Where a servo's lead leaves its case, a soft seal must keep carpet dust out and stop a tug from reaching the solder joints. Datum: the outer face of the end wall, on the lead's axis.

- Wall: 0.85 mm thick. The opening is 5.4 mm wide and 3.0 mm high once a cover has closed it from below.
- Lead: three cores of 1.3 mm side by side, 3.9 × 1.3 mm in all, threaded through before assembly.
- Outside, fixed lugs leave 8.1 mm of width.
- The seal slides up into the open notch with the lead in it, by hand and without adhesive.
- It meets gear grease and bending of the lead, but no water.
- One per servo, 12,000 a year.

Grip without adhesive has to come from squeeze. I make the neck 5.7 × 3.4 mm for an opening of 5.4 × 3.0 mm. With the lead in place, the rubber's section drops from 14.7 to 11.5 mm², about a fifth, so it closes round the cores.

That grip alone doesn't stop a tug. The height squeezes 2.1 mm of rubber by 0.4 mm, or 19%; at a modulus of about 4 MPa that presses with 0.8 MPa on 9.3 × 0.85 = 7.9 mm² of lead, and at a friction of 0.5 it holds about 3 N. Even twice that is less than the 10 N or more of a plug pulled out by its wires. So I give the lead a stop: a tight lashing of 0.5 mm lacing cord round the three cores, close behind the inner flange, two turns with two more on top. It is tied on the bench once the lead is through the slot, with 2 mm of slack left between it and the board, since the flange's 0.8 mm of rubber gives under a tug.

Each turn is drawn tight with 10 N as it is laid, since friction would keep a pull on the finished lashing's ends from the inner turns. The two inner turns then press on the cores with 2 × 2π × 10 = 126 N. At a friction of 0.3 they hold about 38 N, and still 19 N if half the tension is lost as the insulation settles. The lashing bunches the cores into a triangle 2.4 mm high, so even at its narrowest it is 2.4 + 4 × 0.5 = 4.4 mm across and can't pass the 3.0 mm opening. A single layer would measure 3.4 mm, and soft cord can flatten by the 0.4 mm between; two layers pressed to half their thickness still measure 3.4 mm. The lashing belongs to the lead, so the model below has only the grommet.

NBR stands up to grease, and the piece is pressed round a loose core that leaves the slot for the lead.

The neck is 0.9 mm long, 0.05 mm more than the wall. Inside, a flange 0.8 mm thick and 4.6 mm high catches above and below the opening, so a tug on the lashing pulls on the wall. Outside, a nose tapers from 6.6 × 4.6 mm to the neck's size over 2.6 mm. It covers the opening's edges, clears the lugs, and softens the bend of the lead where it leaves the case.

CAD program (build123d, mm):

```python
"""Grommet. Along x, from the outside of the end wall. The notch squeezes its rubber by a fifth, so that it closes round the lead; a cord lashing on the lead, behind the flange, takes a tug"""

from build123d import *

CORE_D = 1.3
NECK_WIDTH, NECK_HEIGHT, NECK_LENGTH = 5.7, 3.4, 0.9
FLANGE_HEIGHT, FLANGE_THICK, NOSE_WIDTH, NOSE_LENGTH = 4.6, 0.8, 6.6, 2.6

with BuildPart() as grommet:
    with BuildSketch(Plane.YZ):
        RectangleRounded(NOSE_WIDTH, FLANGE_HEIGHT, FLANGE_THICK)
    with BuildSketch(Plane.YZ.offset(NOSE_LENGTH)):
        RectangleRounded(NECK_WIDTH, NECK_HEIGHT, FLANGE_THICK)
    loft()
    with BuildSketch(Plane.YZ):
        Rectangle(NECK_WIDTH, NECK_HEIGHT)
    extrude(amount=-NECK_LENGTH)
    with BuildSketch(Plane.YZ.offset(-NECK_LENGTH)):
        Rectangle(NECK_WIDTH, FLANGE_HEIGHT)
    extrude(amount=-FLANGE_THICK)
    with BuildSketch(Plane.YZ):
        SlotOverall(3 * CORE_D, CORE_D)
    extrude(amount=NOSE_LENGTH, both=True, mode=Mode.SUBTRACT)

result = grommet.part
```
